The lower end of an exoskeleton's spine must rest on the wearer's back and be held there by a belt. This piece does both. Datum: the middle of its four screws.

- The spine bears on its rear, 50 mm wide, and is flat from 25 mm above datum to 51 below.
- Four countersunk M5 x 30 screws on a 30 mm square go in from the wearer's side. Their 6.2 mm lock nuts seat 12 mm inside the spine.
- The lower back is nearly flat over 120 mm, then rounds forward at about 70 mm radius.
- A belt of 50 mm webbing comes from each side.
- Nothing may stand proud toward the wearer.
- Load: 240 N downward, and 20 N m of twist from the shoulders.
- Worn over clothing, with sweat; ten a year.

The plate follows the back: flat over 120 mm, with wings that curve forward at a 70 mm inner radius. It is 80 mm high and starts 25 mm above the screws' middle, where the spine begins to leave the back.

Each wing ends in a belt slot 66 mm long and 5 wide, with chamfered mouths that spare the webbing. The slots lie about 225 mm apart, so 20 N m of twist draws one slot back with 89 N, and presses the other wing on the wearer with as much. The belt leaves the slot at 44.5 degrees, so it pulls there with 89 / sin 44.5° = 127 N.

A thickness of 10 mm suits the 30 mm screws: 10 of plate, 12 of spine and 6.2 of nut make 28.2. Only the screw area, ribs and slot surrounds keep it. Elsewhere, pockets from behind leave a 3 mm skin between 4 mm ribs, and the wearer's side stays smooth. Countersinks bury the screw heads.

PA12, printed in powder, gives curve, ribs and slots in one step. The pockets are open, so no powder is trapped.

The part in FreeCAD (millimetres):

```python
"""Waist plate.

x runs across the back, y to the rear from the wearer's side, and z up from the plate's top edge, which lies 25 above the screws' middle.
"""

import FreeCAD as App
import Part
from FreeCAD import Vector
from math import cos, radians, sin

SIDES = (1, -1)
PLATE_T = 10
EDGE, SLOT_EDGE, EDGE_BREAK = 2, 1.5, 0.6
STRAP_SLOT_W = 5
BOLT_SQUARE = 30
YOKE_BOLTS_Z, WAIST_BOLTS_Z = -95, -360
SPINE_W = 50
WAIST_TOP, WAIST_H, WAIST_FLAT, WAIST_R, WAIST_WRAP = -335, 80, 60, 70, 51
WAIST_SKIN, WAIST_RIB = 3, 4        # the plate is ribbed behind
BELT_SLOT_L, BELT_SLOT_AT = 66, 44.5    # for 50 mm webbing; degrees round the wing
SPINE_BOLTS = [(x * BOLT_SQUARE / 2, z + k * BOLT_SQUARE / 2) for z in (YOKE_BOLTS_Z, WAIST_BOLTS_Z) for k in (1, -1) for x in SIDES]


def polar(radius, angle):
    """A point at an angle from +y toward +x."""
    return radius * sin(radians(angle)), radius * cos(radians(angle))


def strap_slot(length, width, depth, edge):
    """A slot through a wall from y = 0 to depth, long in z, with chamfered mouths."""
    sections = []
    for y, flare in ((-3, 3 + edge), (edge, 0), (depth - edge, 0), (depth + 3, 3 + edge)):
        x, z = width / 2 + flare, length / 2 + flare
        sections.append(Part.makePolygon([
            Vector(-x, y, -z), Vector(x, y, -z), Vector(x, y, z), Vector(-x, y, z), Vector(-x, y, -z)]))
    return Part.makeLoft(sections, True, True)


def countersunk_hole():
    """For an M5 screw to ISO 10642, from z = 0 down."""
    head = Part.makeCylinder(5.7, 1.1, Vector(0, 0, -0.1))
    cone = Part.makeCone(2.75, 5.6, 2.85, Vector(0, 0, -2.95))
    shank = Part.makeCylinder(2.75, PLATE_T - 2.95, Vector(0, 0, -PLATE_T))
    return head.multiFuse([cone, shank])


def make_waist_plate():
    def wing(radius, angle, z=0):
        x, y = polar(radius, angle)
        return Vector(WAIST_FLAT + x, y - WAIST_R, z)

    def wing_arc(radius, start, end, z=0):
        return Part.Arc(wing(radius, start, z), wing(radius, (start + end) / 2, z), wing(radius, end, z)).toShape()

    outer, skin, pocket_h = WAIST_R + PLATE_T, WAIST_R + WAIST_SKIN, (WAIST_H - 3 * WAIST_RIB) / 2
    flat = Part.makePolygon([wing(WAIST_R, 0), Vector(0, 0, 0), Vector(0, PLATE_T, 0), wing(outer, 0)])
    profile = Part.Wire(flat.Edges + [
        wing_arc(outer, 0, WAIST_WRAP),
        Part.makeLine(wing(outer, WAIST_WRAP), wing(WAIST_R, WAIST_WRAP)),
        wing_arc(WAIST_R, WAIST_WRAP, 0),
    ])
    half = Part.Face(profile).extrude(Vector(0, 0, -WAIST_H))

    tip = [e for e in half.Edges
           if abs(e.CenterOfMass.z + WAIST_H / 2) < 1e-4 and len(e.Vertexes) == 2
           and abs(e.Vertexes[0].Z - e.Vertexes[1].Z) > 1 and e.CenterOfMass.x > WAIST_FLAT + 1]
    half = half.makeChamfer(EDGE, tip)
    rim = [e for e in half.Edges
           if min(abs(e.CenterOfMass.z), abs(e.CenterOfMass.z + WAIST_H)) < 1e-4 and e.CenterOfMass.x > 1]
    half = half.makeChamfer(EDGE_BREAK, rim)

    slot = strap_slot(BELT_SLOT_L, STRAP_SLOT_W, PLATE_T, SLOT_EDGE)
    slot.Placement = App.Placement(wing(WAIST_R, BELT_SLOT_AT, -WAIST_H / 2),
                                   App.Rotation(Vector(0, 0, 1), -BELT_SLOT_AT))
    half = half.cut(slot)

    end = BELT_SLOT_AT - 7
    for top in (-WAIST_RIB, -2 * WAIST_RIB - pocket_h):     # pockets between the ribs
        half = half.cut(Part.makeBox(WAIST_FLAT - SPINE_W / 2 - WAIST_RIB, PLATE_T, pocket_h,
                                     Vector(SPINE_W / 2, WAIST_SKIN, top - pocket_h)))
        sides = Part.makePolygon([wing(skin, end, top), wing(2 * outer, end, top),
                                  wing(2 * outer, 0, top), wing(skin, 0, top)])
        pocket = Part.Face(Part.Wire([wing_arc(skin, 0, end, top)] + sides.Edges))
        half = half.cut(pocket.extrude(Vector(0, 0, -pocket_h)))

    part = half.fuse(half.mirror(Vector(0, 0, 0), Vector(1, 0, 0))).removeSplitter()
    for x, z in SPINE_BOLTS[4:]:
        hole = countersunk_hole()
        placement = App.Placement(Vector(x, 0, z - WAIST_TOP), App.Rotation(Vector(1, 0, 0), 90))
        part = part.cut(hole.transformed(placement.toMatrix()))
    return part


result = make_waist_plate()
Part.show(result)
```
